Two posts inside a robot's body end in one steel piece, which carries the head and both arms. Datum: midway between the posts at the underside of the head, y to the rear, z up, mm.

- Posts, welded from below at x = ±42: ends 15 across and 4.5 long, shoulders at z = -5.
- Arms: each ends in a block with a 35 x 15 face, centred at x = ±122, z = 6.7, and tilted 15 degrees toward the middle. It has M4 threads at y = ±12.5 and a 4.1 dowel hole between. Screws come from above; the head is about 22 above the datum there.
- Head: a sheet bracket leans back 4 degrees, its rear face at y = -57, z = 30. It has four M5 screws at 38 x 22, driven from the front, and two 4 mm dowels 44 apart. The head's floor has a slot 63 wide.

Loads: 65 N upward at x = 194; 10 N rearward at z = 213. 1,000 a year.

Head and arms need three faces at different angles that keep their places, so one bent sheet does it: 5 mm S235 steel, laser cut.

The body is a strip 36 mm wide, whose ends bend up by 15 degrees into tabs under which the arm blocks sit. The lift puts 65 N x 152 mm = 9.9 N m on the section at a post. With the 15.28 mm hole cut out, 86 mm³ remains, which gives 115 MPa against a yield of 235.

A lug 60 mm wide bends up at the front, leans back 4 degrees, and passes the head's slot with 1.5 mm on each side. Its four M5 threads use the full 5 mm. All bends have an inner radius of one thickness.

The dowel holes are reamed and the small holes are drilled after bending, so the bends' scatter doesn't move them. A 22 mm hole in the middle hangs the welded support for coating.

CAD program (FreeCAD, mm):

```python
"""Neck plate. Its lug carries the head. Its two tabs carry the arms, and the whole robot when it is lifted by one."""

import math
import FreeCAD as App
import Part
from FreeCAD import Vector

JOIN_GAP = 0.14  # on each side of what is glued or welded into a hole
TUBE_X = 42
TUBE_END = (15, 4.5)
NECK_Z, NECK_T, NECK_WINDOW = 295, 5, 22
TAB_X, TAB_RISE, TAB_L, TAB_W, SHOULDER_AT, SHOULDER_SCREWS = 78, 15, 53, 36, 45, 25  # the neck plate's tabs reach the arms close under the head
TAB = App.Placement(Vector(TAB_X, 0, NECK_Z - NECK_T / 2), App.Rotation(Vector(0, 1, 0), -TAB_RISE))
SIDES = [App.Placement(Vector(0, 0, 0), App.Rotation(Vector(0, 0, 1), angle)) for angle in (0, 180)]
FACE_Y, FACE_Z, FACE_TILT = -80, 430, 4
FACE_SIN, FACE_COS = math.sin(math.radians(FACE_TILT)), math.cos(math.radians(FACE_TILT))
HEAD_PLANE = App.Placement(
    Vector(0, FACE_Y, FACE_Z),
    App.Rotation(Vector(-1, 0, 0), Vector(0, FACE_SIN, FACE_COS), Vector(0, FACE_COS, -FACE_SIN)),
)
BEZEL_T = 2.5
GLASS_T = 1.5
LCD_T = 5.5
GASKET_GAP = 1.35
GLASS_Z = BEZEL_T + GASKET_GAP
LCD_BACK = GLASS_Z + GLASS_T + LCD_T
CARRIER_Z = LCD_BACK + GASKET_GAP
BRACKET_T = 2
BRACKET_STANDOFF = 16
BRACKET_Z = CARRIER_Z + BRACKET_STANDOFF
LUG_Z = BRACKET_Z + BRACKET_T
LUG_W = 60
LUG_TOP = -84
NECK_SCREWS, NECK_SCREW_Y, DOWEL, DOWEL_X = (38, 22), -103, (4, 8), 22
CLEAR = {2.2: 2.6, 2.9: 3.6, 3: 3.6, 4: 4.8, 5: 5.8, 6: 7}  # ISO 273, coarse


def grid(size, y=0):
    return [(i * size[0] / 2, y + j * size[1] / 2) for i in (1, -1) for j in (1, -1)]


TUBE_SPOTS = [(TUBE_X, 0), (-TUBE_X, 0)]
NECK_SCREW_SPOTS = grid(NECK_SCREWS, NECK_SCREW_Y)
DOWEL_SPOTS = [(i * DOWEL_X, NECK_SCREW_Y) for i in (1, -1)]
NECK_IN_HEAD = HEAD_PLANE.inverse() * App.Placement(Vector(0, 0, NECK_Z), App.Rotation())
LUG = NECK_IN_HEAD.inverse() * App.Placement(Vector(0, 0, LUG_Z), App.Rotation())  # its front, in the neck plate's frame


def slope(degrees):
    return math.tan(math.radians(degrees))


def bent_section(midline, thickness):
    """The section of a sheet along its middle line, bent at an inner radius of one thickness."""
    points = [Vector(x, y, 0) for x, y in midline]
    radius = 1.5 * thickness
    first = (points[1] - points[0]).normalize()
    last = (points[-1] - points[-2]).normalize()
    edges, starts, ends = [], [], []
    for offset in (thickness / 2, -thickness / 2):
        start = points[0] + Vector(-first.y, first.x, 0) * offset
        starts.append(start)
        for before, corner, after in zip(points, points[1:], points[2:]):
            back = (before - corner).normalize()
            ahead = (after - corner).normalize()
            half = back.getAngle(ahead) / 2
            inward = (back + ahead).normalize()
            centre = corner + inward * (radius / math.sin(half))
            turns_left = ahead.cross(back).z > 0
            r = radius - offset if turns_left else radius + offset
            bend_start = centre + (corner + back * (radius / math.tan(half)) - centre) * (r / radius)
            bend_end = centre + (corner + ahead * (radius / math.tan(half)) - centre) * (r / radius)
            edges.append(Part.LineSegment(start, bend_start).toShape())
            edges.append(Part.Arc(bend_start, centre - inward * r, bend_end).toShape())
            start = bend_end
        end = points[-1] + Vector(-last.y, last.x, 0) * offset
        ends.append(end)
        edges.append(Part.LineSegment(start, end).toShape())
    edges.append(Part.LineSegment(*starts).toShape())
    edges.append(Part.LineSegment(*ends).toShape())
    return Part.Face(Part.Wire(Part.sortEdges(edges)[0]))


tip = TAB.multVec(Vector(TAB_L, 0, 0)) - Vector(0, 0, NECK_Z)
top = LUG.multVec(Vector(0, LUG_TOP, NECK_T / 2))
knee = (top.y - (top.z + NECK_T / 2) * slope(FACE_TILT), -NECK_T / 2)

section = bent_section([(-tip.x, tip.z), (-TAB_X, -NECK_T / 2), (TAB_X, -NECK_T / 2), (tip.x, tip.z)], NECK_T)
section.Placement = App.Placement(Vector(0, TAB_W / 2, 0), App.Rotation(Vector(1, 0, 0), 90))
plate = section.extrude(Vector(0, -TAB_W, 0))

section = bent_section([(0, -NECK_T / 2), knee, (top.y, top.z)], NECK_T)
section.Placement = App.Placement(
    Vector(-LUG_W / 2, 0, 0), App.Rotation(Vector(0, 1, 0), Vector(0, 0, 1), Vector(1, 0, 0))
)
plate = plate.fuse(section.extrude(Vector(LUG_W, 0, 0))).removeSplitter()

# where the lug's sheet leaves the plate, then the lug's top corners
plate = plate.makeFillet(12, [
    e for e in plate.Edges
    if abs(abs(e.CenterOfMass.x) - LUG_W / 2) < 0.1 and abs(e.CenterOfMass.y + TAB_W / 2) < 0.1
])
plate = plate.makeFillet(3, [
    e for e in plate.Edges
    if abs(abs(e.CenterOfMass.x) - LUG_W / 2) < 0.1 and e.CenterOfMass.z > top.z - 0.1
])

holes = [
    Part.makeCylinder(TUBE_END[0] / 2 + JOIN_GAP, 2 * NECK_T, Vector(x, y, -1.5 * NECK_T))
    for x, y in TUBE_SPOTS
]
holes.append(Part.makeCylinder(NECK_WINDOW / 2, 2 * NECK_T, Vector(0, 0, -1.5 * NECK_T)))  # the support hangs by it for coating

for d, spots in ((5, NECK_SCREW_SPOTS), (DOWEL[0], DOWEL_SPOTS)):  # M5, and reamed
    for x, y in spots:
        hole = Part.makeCylinder(d / 2, 2 * NECK_T, Vector(x, y, -NECK_T / 2))
        holes.append(hole.transformed(LUG.toMatrix()))

for side in SIDES:
    tab = App.Placement(Vector(0, 0, -NECK_Z), App.Rotation()) * side * TAB
    for d, y in (
        (CLEAR[4], SHOULDER_SCREWS / 2),
        (CLEAR[4], -SHOULDER_SCREWS / 2),
        (DOWEL[0], 0),  # reamed
    ):
        hole = Part.makeCylinder(d / 2, 2 * NECK_T, Vector(SHOULDER_AT, y, -NECK_T))
        holes.append(hole.transformed(tab.toMatrix()))

for hole in holes:
    plate = plate.cut(hole)

result = plate
Part.show(result)
```
